- Closes the hollow underside of a drone's inner wing panel, one on each wing.
- Datum: wing root on the underside; x outboard, y forward.
- It lies in a recess 2 deep, from x 0 to 395 and y -129.5 to 71.75. Foam ribs behind it leave gaps of up to 74.
- Plywood plates come through flush: x 9 to 57, y -58 to 66; and x 321 to 369, y -58 to 58.
- A removable cover, 86 × 38 with 3 mm corners, sits at x 240, y -43.
- A flat bundle of leads, 25 wide, leaves at x 79, y -13.
- On the right wing only, two 1.6 mm antenna wires leave at x 302, y -47.
- Two motor controllers, each 54 × 24 and 22 g, are glued under it at x 163, y -4 and 24.
- A foot of the boom's stay bears on it from below, x 278 to 292, y 43.5 to 71.5. The hollow behind the sheet begins at y 66.75 and runs aft.
- Air load about 350 Pa.
- 40 a year.

Foam sheet of the recess's own depth, 2 mm, finishes flush and bonds well to a foam panel. Over the widest gap the air load gives 0.00035 × 74²/8 = 0.24 N mm per mm, or 0.4 MPa in the sheet. The controllers weigh 170 Pa on their own area, or 500 Pa in a 3 g pull-up, where the gap is 60: (0.00035 + 0.0005) × 60²/8 = 0.38 N mm per mm, or 0.6 MPa. Rigid foam of 150 kg/m³ bears about 2 MPa, so neither load calls for stiffening.

The stay's foot does. Only its front 5 mm has solid foam behind the sheet; the other 23 mm would press 2 mm of foam into the hollow. I therefore ask the designer of the wing's foam core to leave a block standing behind the foot, 14 × 23 and as high as the hollow: x 278 to 292, from the hollow's front wall back to y 43.5. The sheet is glued to it. The core's model still lacks this block. On the sheet itself the block would face outward on the left wing, where the piece is turned over. A core already routed without it gets a loose foam block of the same size, glued in before the sheet goes on.

The outline is 0.1 mm smaller than the recess on each edge, and the openings for the plates have the same 0.1 mm all round. The sheet then drops in without buckling. Ahead of the root plate only a 5.5 mm strip remains, which the glue must support.

The leads get a slot 16 × 30 with rounded corners, long enough for the bundle to lie flat. The antennas get an 8 mm hole. Only the right wing has antennas, but I cut the hole in every skin: the piece then has no hand, and turned over it fits the left wing, where the hole serves as a drain.

CAD program (CadQuery, mm):

```python
"""Inner skin. Closes the bays and covers the spars; turned over, it serves the left wing."""

import cadquery as cq

BOOM_X = 345
PLAY = 0.2  # in routed grooves and pockets
SEAT = 0.15  # on each side of what goes into a printed or laser-cut seat
CORNER = 3  # inside corners of routed pockets
ROOT_LE, ROOT_CHORD = 88, 250
KINK_X = 395
SKIN_T = 2
BAY_FRONT, INNER_BAY_REAR, LEDGE = 0.085, 0.85, 0.02  # hollow part of the chord, and the skin's ledge round it
PLATE_W = 48
PLATE_L = 116
ROOT_PLATE_X = 33
ROOT_PLATE_NOSE = 8  # the root plate runs on to the ribs' front ends, since the pod hangs on the front bolts
LEAD_SLOT, LEAD_SLOT_AT = (16, 30), (79, -13)  # from the controllers into the wing
ANTENNA_HOLE = (302, -47)
BAY_COVER, BAY_COVER_AT = (86, 38), (240, -43)  # under the radios


def chord_y(fraction):
    return ROOT_LE - fraction * ROOT_CHORD


def rounded_opening(length, width, at):
    return cq.Workplane("XY").center(*at).rect(length, width).extrude(SKIN_T).edges("|Z").fillet(CORNER)


front = chord_y(BAY_FRONT - LEDGE)
rear = chord_y(INNER_BAY_REAR + LEDGE)

skin = (
    cq.Workplane("XY")
    .moveTo(KINK_X / 2, (front + rear) / 2)
    .rect(KINK_X - PLAY, front - rear - PLAY)
    .moveTo(ROOT_PLATE_X, ROOT_PLATE_NOSE / 2)
    .rect(PLATE_W + PLAY, PLATE_L + ROOT_PLATE_NOSE + PLAY)
    .moveTo(BOOM_X, 0)
    .rect(PLATE_W + PLAY, PLATE_L + PLAY)
    .moveTo(*ANTENNA_HOLE)
    .circle(4)  # antennas on the right, a drain on the left
    .extrude(SKIN_T)
    .cut(rounded_opening(BAY_COVER[0] + 2 * SEAT, BAY_COVER[1] + 2 * SEAT, BAY_COVER_AT))
    .cut(rounded_opening(*LEAD_SLOT, LEAD_SLOT_AT))
)

result = skin
```
